The frame is the middle of a 22 kW fan-cooled servo motor. It holds the wound core and joins the two end brackets. Distances run rearward from its front face, on the shaft's axis.

- Core: steel, 200.09 mm across, from 46 to 266 mm; enters from the rear. Torque 263 N m; runs about 80 K above the room.
- Coil ends: 182 mm across, to 314 mm.
- Front bracket: spigot 199.98 × 6 mm; four M10 screws on a 254 mm circle, 15° off the diagonals, reaching 20.5 mm in.
- Rear bracket: joint at 332 mm; spigot 203.98 × 6 mm; four M10 on a 238 mm circle, on the diagonals, 17 mm in.
- Eyebolt M12 × 20 on top at 197 mm, lifting 115 kg.
- On one side, 42.5 mm below the axis: a connector at 276 mm (body 15.8 mm across, 16.5 deep, four M3 on an 18.3 mm square), its 4.5 mm lead running rearward, and an M8 earth screw at 242 mm.
- Cooling air flows forward in an octagonal stream about 230 mm across.
- 1,200 a year.

The core must stay gripped when hot, so the frame has to grow as steel does. Grey iron does; aluminium would outgrow the 0.09 mm fit. Sand casting gives fins and screw ribs in one piece at this volume.

The bored seat is 200 mm across. Behind it the bore opens to 204 mm, so that the hot frame passes the core freely until the last 220 mm. A shoulder 4 mm high stops it at 46 mm.

The barrel wall is 8 mm over the core and 6 mm behind it. Fins stand 7.5° apart over most of it, with tips on a 228 mm square with clipped corners, to stay in the air stream; they are 6 to 26 mm high. Thick ribs take the front screws, and lugs 24 mm wide the rear ones.

The eyebolt has a 34 mm square pad, and its M12 thread runs through to the core, 22 mm long. Connector and earth screw share one flat pad. The lead lies in an open 8 mm groove, so it can be fitted with both its ends on.

The model, in CadQuery:

```python
"""Frame. Its origin lies on the axis at the front face, with z to the rear and y up.

The sizes named _AT, _START and _END, all but STATOR_SEAT_END, count from the motor's mounting face, 70 mm further forward.
"""

import math
import cadquery as cq

IRON_STOCK = 2.5
IRON_DRAFT = 1.2
IRON_FILLET = 2
NECK_END = 70
FRONT_SCREW_R = 127
FRONT_SCREW_ANGLE = 30
SPIGOT_L = 6
FRAME_END = 402
FRAME_L = FRAME_END - NECK_END
BARREL_R = 108
FIN_PITCH, FIN_TIP_T, FIN_ROOT_T = 7.5, 3.6, 5.4
FIN_SQUARE, FIN_DIAGONAL, FIN_TALLEST = 114, 131, 135  # the tips lie on a square with clipped corners
FIN_SLOPE_FRONT, FIN_SLOPE_REAR = 22, 6
FIN_DRAFT_MIDDLE, FIN_DRAFT_END = 0.03, 0.1  # degrees, lengthwise: barrel and fins stand 0.2 fuller at the parting than at the ends
SCREW_RIB_R, SCREW_RIB_CREST, SCREW_RIB_FOOT, SCREW_RIB_END = 8.3, 4.5, 22, 238
LUG_W, LUG_START, REAR_SCREW_R = 24, 240, 119
EYE_AT, EYE_PAD, EYE_PAD_TOP = 267, 34, 122
PORT_AT, FRAME_EARTH_AT = 346, 312  # the encoder receptacle and the frame's earth screw share a pad
PORT_PAD_W, PORT_PAD_START, PORT_PAD_TOP = 33, 298, 116
PORT_D, PORT_FLOOR, PORT_SCREW_PITCH = 16, 99, 18.3
CABLE_WAY_R, CABLE_WAY_ANGLE, CABLE_WAY_W, CABLE_WAY_FLOOR = 111, 202.5, 8, 100  # an open groove
STATOR_SEAT_R, STATOR_STOP_R, REAR_PILOT_R = 100, 96, 102
FRONT_THREAD, REAR_THREAD, PORT_THREAD = 24, 21, 8  # depths
CORE_AT = 116
CORE_L = 220
CORE_END = CORE_AT + CORE_L
EARTH_THREAD = 16
METRIC = {3: (0.5, 3.4), 4: (0.7, 4.5), 5: (0.8, 5.5), 6: (1, 6.6), 8: (1.25, 9), 10: (1.5, 11), 12: (1.75, 13.5)}


def polar(r, angle):
    return r * math.cos(math.radians(angle)), r * math.sin(math.radians(angle))


def ring_of(r, count, start=0):
    return [polar(r, start + 360 * k / count) for k in range(count)]


def lean(length, degrees=IRON_DRAFT):
    """What a drafted face loses over that length."""
    return length * math.tan(math.radians(degrees))


def turned(points):
    """A turned shape from its section (radius, z)."""
    return cq.Workplane("XZ").polyline(points).close().revolve(360, (0, 0, 0), (0, 1, 0))


def drill_depth(d, depth):
    """A blind thread is drilled three pitches deeper."""
    return depth + 3 * METRIC[d][0]


def tapped(plane, points, d, depth):
    """Blind tapped holes from the plane down, with the drill's run-on and point."""
    core, floor = (d - METRIC[d][0]) / 2, drill_depth(d, depth)
    hole = turned([(0, 1), (d / 2, 1), (d / 2, -depth), (core, -depth), (core, -floor), (0, -floor - 0.6 * core)]).val()
    return cq.Workplane(plane).pushPoints(points).eachpoint(lambda loc: hole.moved(loc), True)


FRONT_SCREWS = ring_of(FRONT_SCREW_R, 4, FRONT_SCREW_ANGLE)
REAR_SCREWS = ring_of(REAR_SCREW_R, 4, 45)
CABLE_WAY = polar(CABLE_WAY_R, CABLE_WAY_ANGLE)
PORT_SCREWS = [(a * PORT_SCREW_PITCH / 2, b * PORT_SCREW_PITCH / 2) for a, b in ((1, 1), (-1, 1), (-1, -1), (1, -1))]


def fin_reach(angle, square=FIN_SQUARE, diagonal=FIN_DIAGONAL):
    """How far from the axis the fin at that angle reaches."""
    return min(square / math.cos(math.radians(angle)), diagonal / math.cos(math.radians(45 - abs(angle))), FIN_TALLEST)


def fin_foot(reach):
    """Half the angle that a fin takes up on the barrel."""
    slope = math.atan((FIN_ROOT_T - FIN_TIP_T) / 2 / (reach - FIN_TIP_T / 2 - BARREL_R + 4))
    distance = FIN_ROOT_T / 2 * math.cos(slope) + (BARREL_R - 4) * math.sin(slope)
    return math.degrees(math.asin(distance / BARREL_R) - slope)


def rib_outline(reach, tip, root, z):
    """A rib along x, with a round tip."""
    shoulder = reach - tip / 2
    return (
        cq.Workplane("XY", origin=(0, 0, z))
        .moveTo(BARREL_R - 4, -root / 2)
        .lineTo(shoulder, -tip / 2)
        .tangentArcPoint((shoulder, tip / 2), relative=False)
        .lineTo(BARREL_R - 4, root / 2)
        .close()
        .val()
    )


def screw_rib():
    """The thick rib behind a front screw, along x; its crest narrows to the rear."""
    front = rib_outline(FRONT_SCREW_R + SCREW_RIB_R, 2 * SCREW_RIB_R, SCREW_RIB_FOOT, -IRON_STOCK)
    rear = rib_outline(fin_reach(FRONT_SCREW_ANGLE) + 0.6, 2 * SCREW_RIB_CREST, SCREW_RIB_FOOT, SCREW_RIB_END - NECK_END)
    return cq.Workplane(obj=cq.Solid.makeLoft([front, rear], True))


FIN_ANGLES = [FIN_PITCH * (k + 0.5) for k in range(-5, 5)]
FRAME_FIN_ANGLES = [*(a for a in FIN_ANGLES if abs(a - FRONT_SCREW_ANGLE) > FIN_PITCH), FRONT_SCREW_ANGLE, 45]
FIN_QUARTER = (FRAME_L + 2 * IRON_STOCK) / 4
FIN_SWELL = lean(FIN_QUARTER, FIN_DRAFT_MIDDLE) + lean(FIN_QUARTER, FIN_DRAFT_END)
FRONT_PILOT_L, STATOR_STOP, STATOR_SEAT_END = SPIGOT_L + 2, CORE_AT - NECK_END, CORE_END - NECK_END + 2
FRAME_BORE = [(STATOR_SEAT_R + 1, 0), (STATOR_SEAT_R, 1), (STATOR_SEAT_R, FRONT_PILOT_L), (STATOR_STOP_R, FRONT_PILOT_L), (STATOR_STOP_R, STATOR_STOP),
              (STATOR_SEAT_R, STATOR_STOP), (STATOR_SEAT_R, STATOR_SEAT_END - 1), (STATOR_SEAT_R + 1, STATOR_SEAT_END), (REAR_PILOT_R, STATOR_SEAT_END),
              (REAR_PILOT_R, FRAME_L - 1), (REAR_PILOT_R + 1, FRAME_L)]
PORT_PLANE = cq.Plane(origin=(-PORT_PAD_TOP, CABLE_WAY[1], PORT_AT - NECK_END), xDir=(0, 0, 1), normal=(-1, 0, 0))


def finned_outline():
    """The outline of the barrel with its cooling fins, which have round tips and filleted feet."""
    fins = sorted(((a + turn) % 360, fin_reach(a)) for a in FRAME_FIN_ANGLES for turn in (0, 90, 180, 270))
    last = fins[-1][0] + fin_foot(fins[-1][1]) - 360
    section = cq.Workplane("XY").moveTo(*polar(BARREL_R, last))
    for angle, reach in fins:
        foot, shoulder = fin_foot(reach), reach - FIN_TIP_T / 2
        shoulder_r = math.hypot(shoulder, FIN_TIP_T / 2)
        shoulder_angle = math.degrees(math.atan2(FIN_TIP_T / 2, shoulder))
        section = (
            section.threePointArc(polar(BARREL_R, (last + angle - foot) / 2), polar(BARREL_R, angle - foot))
            .lineTo(*polar(shoulder_r, angle - shoulder_angle))
            .tangentArcPoint(polar(shoulder_r, angle + shoulder_angle), relative=False)
            .lineTo(*polar(BARREL_R, angle + foot))
        )
        last = angle + foot
    face = cq.Face.makeFromWires(section.close().val())
    feet = [v for v in face.Vertices() if abs(math.hypot(v.X, v.Y) - BARREL_R) < 0.01]
    return face.fillet2D(IRON_FILLET, feet).outerWire()


def frame_pads():
    """The pads of the eyebolt and of the encoder receptacle, as cast."""
    stock = IRON_STOCK
    eye_pad = (
        cq.Workplane("XZ", origin=(0, EYE_PAD_TOP + stock, EYE_AT - NECK_END))
        .placeSketch(cq.Sketch().rect(EYE_PAD, EYE_PAD).vertices().fillet(2))
        .extrude(EYE_PAD_TOP + stock - BARREL_R + 4, taper=-IRON_DRAFT)
    )
    end, length = FRAME_END + stock - PORT_AT, FRAME_END + stock - PORT_PAD_START
    foot_length = length + lean(PORT_PAD_W)
    port_pad = (
        cq.Workplane(PORT_PLANE)
        .workplane(offset=stock)
        .moveTo(end - length / 2, 0)
        .rect(length, PORT_PAD_W)
        .workplane(offset=-PORT_PAD_W)
        .moveTo(end - foot_length / 2, 0)
        .rect(foot_length, PORT_PAD_W + 2 * lean(PORT_PAD_W))
        .loft(ruled=True)
    )
    return eye_pad, port_pad


def frame_casting():
    """The outside is formed by cores. Every fin, rib, lug and pad tapers outward, as its loose piece in the core box is drawn toward the axis."""
    stock = IRON_STOCK
    casting = (
        cq.Workplane(obj=finned_outline().offset2D(FIN_SWELL)[0])
        .toPending()
        .extrude(FIN_QUARTER, taper=FIN_DRAFT_MIDDLE)
        .faces(">Z")
        .extrude(FIN_QUARTER, taper=FIN_DRAFT_END)
    )
    casting = casting.mirror("XY", union=True).translate((0, 0, FRAME_L / 2))
    # The fins slope down to the barrel at both ends
    foot, out = BARREL_R + 0.5, FIN_TALLEST + 2
    casting = casting.cut(turned([(foot, -stock - 1), (foot, 1.5), (out, FIN_SLOPE_FRONT + 2), (out, -stock - 1)]))
    casting = casting.cut(turned([(foot, FRAME_L + stock + 1), (foot, FRAME_L - 1), (out, FRAME_L - FIN_SLOPE_REAR), (out, FRAME_L + stock + 1)]))
    # Ribs for the front screws, lugs for the rear ones
    rib = screw_rib()
    root = LUG_W / 2 + lean(FIN_DIAGONAL - BARREL_R + 4)
    lug = (
        cq.Workplane("XY", origin=(0, 0, LUG_START - NECK_END))
        .polyline([(BARREL_R - 4, -root), (FIN_DIAGONAL + 0.2, -LUG_W / 2), (FIN_DIAGONAL + 0.2, LUG_W / 2), (BARREL_R - 4, root)])
        .close()
        .extrude(FRAME_END - LUG_START + stock)
        .edges("|Z and >X")
        .fillet(2)
    )
    for body, start in ((rib, FRONT_SCREW_ANGLE), (lug, 45)):
        for turn in (0, 90, 180, 270):
            casting = casting.union(body.rotate((0, 0, 0), (0, 0, 1), start + turn))
    for pad in frame_pads():
        casting = casting.union(pad)
    # Cored bore
    return casting.cut(turned([(0, -stock - 1), (STATOR_STOP_R, -stock - 1), (STATOR_STOP_R, STATOR_STOP + stock),
                               (STATOR_SEAT_R - stock, STATOR_STOP + stock + 3), (STATOR_SEAT_R - stock, FRAME_L + stock + 1), (0, FRAME_L + stock + 1)]))


# The ends and the eyebolt's pad are faced
frame = frame_casting().intersect(
    cq.Workplane("XY", origin=(0, EYE_PAD_TOP - 150, 0)).box(300, 300, FRAME_L, centered=(True, True, False))
)
frame = frame.cut(
    cq.Workplane(PORT_PLANE).box(2 * (FRAME_END - PORT_AT) + 2, PORT_PAD_W + 2, 2 * IRON_STOCK, centered=(True, True, False))
)
frame = frame.cut(turned([(0, 0), *FRAME_BORE, (0, FRAME_L)]))

front_plane = cq.Plane(origin=(0, 0, 0), xDir=(1, 0, 0), normal=(0, 0, -1))  # its y points down
rear_plane = cq.Plane(origin=(0, 0, FRAME_L), xDir=(1, 0, 0), normal=(0, 0, 1))
frame = frame.cut(tapped(front_plane, [(x, -y) for x, y in FRONT_SCREWS], 10, FRONT_THREAD))
frame = frame.cut(tapped(rear_plane, REAR_SCREWS, 10, REAR_THREAD))
frame = frame.cut(
    cq.Workplane("XZ", origin=(0, EYE_PAD_TOP, EYE_AT - NECK_END)).circle(12 / 2).extrude(EYE_PAD_TOP - STATOR_STOP_R)
)  # M12 for the eyebolt; the stator closes it

# Pocket of the encoder receptacle, the groove that its finished lead is laid into, and the earth screw
frame = frame.cut(cq.Workplane(PORT_PLANE).circle(PORT_D / 2).extrude(-(PORT_PAD_TOP - PORT_FLOOR)))
frame = frame.cut(
    cq.Workplane(PORT_PLANE)
    .workplane(offset=CABLE_WAY_FLOOR - PORT_PAD_TOP)
    .box(FRAME_END - PORT_AT + 1, CABLE_WAY_W, PORT_PAD_TOP - CABLE_WAY_FLOOR, centered=(False, True, False))
)
frame = frame.cut(tapped(PORT_PLANE, PORT_SCREWS, 3, PORT_THREAD))
frame = frame.cut(tapped(PORT_PLANE, [(FRAME_EARTH_AT - PORT_AT, 0)], 8, EARTH_THREAD))

result = frame
```
